Please design the driven wheel of a one-stage reduction in a miniature servo. It sits on the end of a steel lead screw. Distances run inward from the screw's end face.

The screw offers a knurled seat, 1.25 mm over the crests, from 0 to 1.3 mm, with a 0.2 mm chamfer at the end face. A fixed bush flange, 2.5 mm across, lies at 1.75 mm. It can come 0.15 mm closer as the housing swells in damp air, and the lengths scatter by another 0.24 mm; the wheel must never rub on it.

The pinion has 9 teeth, module 0.2, 20°, shifted +0.45, 2.35 mm over the tips, and covers 0 to 1.9 mm. Centres are nominally 4.3 mm and may fall anywhere from 4.25 to 4.41 mm, with no adjustment. Stall torque on this wheel is 0.64 mN·m, top speed 19,500 rpm. We make 100,000 a year.

Centres of 4.3 mm at module 0.2 need 43 teeth in all, so this wheel has 34. Moulded PA6 runs quietly and weighs little.

The teeth reach out to 7.1 mm. That keeps the contact ratio at 1.38 at nominal centres and just above 1 at 4.41 mm, while at 4.25 mm the tips only just reach the pinion's roots. A shift of −0.45 matches the pinion, and 0.07 mm comes off the tooth thickness as backlash. At stall a tooth carries 0.19 N. On a root 0.25 mm thick and a rim 1.0 mm wide that is about 9 MPa, low for nylon.

The 1.15 mm bore is 0.1 mm under the knurl's crests, with a 0.1 mm chamfer to start it. A hub 2.2 mm across lengthens the bore to the full 1.3 mm, of which the chamfers on screw and bore leave 1.0 mm at full grip. It projects only 0.3 mm, which leaves 0.45 mm to the flange against 0.39 mm of possible approach.

CAD program (FreeCAD, mm):

```python
"""Gear. Z = 0 is the hub's face, 1.3 mm in from the screw's end face; Z runs outward, and the toothed end lies flush with that face."""

import FreeCAD as App
import Part
from FreeCAD import Vector
from math import acos, asin, cos, pi, radians, sin, sqrt, tan

MODULE, PRESSURE_ANGLE, SHIFT, BACKLASH, ROOT_R = 0.2, 20, 0.45, 0.07, 0.05  # the backlash comes off the gear's teeth
PINION_TEETH, GEAR_TEETH, TIP_CLEARANCE = 9, 34, 0.05
PINION_D = 2.35
GEAR_D, GEAR_W = 7.1, 1.0
HUB_D, HUB_L, HUB_R = 2.2, 0.3, 0.2  # the hub stands well off the bush, as the nylon frame grows toward it in damp air
CENTRES = MODULE * (PINION_TEETH + GEAR_TEETH) / 2
LEAD_IN = 0.1
GEAR_BITE = 0.1
SEAT_D = 1.25


def spur_outline(teeth, shift, tip_d, mate_d, thinning=0, z=0):
    """Involute teeth, the first on +X. The roots clear the tips of the mating wheel."""
    pressure, pitch_r = radians(PRESSURE_ANGLE), MODULE * teeth / 2
    base_r, root_r, tip_r = pitch_r * cos(pressure), CENTRES - mate_d / 2 - TIP_CLEARANCE, tip_d / 2
    thickness = MODULE * (pi / 2 + 2 * shift * tan(pressure)) - thinning

    def polar(radius, angle):
        return Vector(radius * cos(angle), radius * sin(angle), z)

    def flank(radius, side):
        roll = acos(min(base_r / radius, 1))
        angle = thickness / (2 * pitch_r) + tan(pressure) - pressure - tan(roll) + roll
        return polar(radius, side * angle)

    # The root fillets touch the root circle at root_angle and the radial part of the flanks at fillet_r
    fillet_r = sqrt((root_r + ROOT_R) ** 2 - ROOT_R ** 2)
    root_angle = thickness / (2 * pitch_r) + tan(pressure) - pressure + asin(ROOT_R / (root_r + ROOT_R))

    def side_edges(side):
        centre = polar(root_r + ROOT_R, side * root_angle)
        start, end = polar(root_r, side * root_angle), flank(fillet_r, side)
        middle = centre + (start + end - centre * 2).normalize() * ROOT_R
        involute = Part.BSplineCurve()
        involute.interpolate([flank(base_r + (tip_r - base_r) * (k / 5) ** 1.5, side) for k in range(6)])
        return [
            Part.Arc(start, middle, end).toShape(),
            Part.LineSegment(end, flank(base_r, side)).toShape(),
            involute.toShape(),
        ]

    root = Part.Arc(polar(root_r, root_angle - 2 * pi / teeth), polar(root_r, -pi / teeth), polar(root_r, -root_angle))
    tip = Part.Arc(flank(tip_r, -1), polar(tip_r, 0), flank(tip_r, 1))
    tooth = [root.toShape()] + side_edges(-1) + [tip.toShape()] + side_edges(1)[::-1]

    edges = []
    for i in range(teeth):
        edges += [e.rotated(Vector(0, 0, 0), Vector(0, 0, 1), 360 * i / teeth) for e in tooth]
    return Part.Face(Part.Wire(edges))


def circles(shape, radius, z):
    """The circular edges of this radius at this height."""
    return [e for e in shape.Edges
            if isinstance(e.Curve, Part.Circle)
            and abs(e.Curve.Radius - radius) < 1e-5
            and abs(e.Curve.Center.z - z) < 1e-5]


gear = spur_outline(GEAR_TEETH, -SHIFT, GEAR_D, PINION_D, BACKLASH, HUB_L).extrude(Vector(0, 0, GEAR_W))
gear = gear.fuse(Part.makeCylinder(HUB_D / 2, HUB_L)).removeSplitter()
gear = gear.makeFillet(HUB_R, circles(gear, HUB_D / 2, HUB_L))

bore_r = (SEAT_D - GEAR_BITE) / 2
gear = gear.cut(Part.makeCylinder(bore_r, HUB_L + GEAR_W))
gear = gear.makeChamfer(LEAD_IN, circles(gear, bore_r, 0))

result = gear
Part.show(result)
```
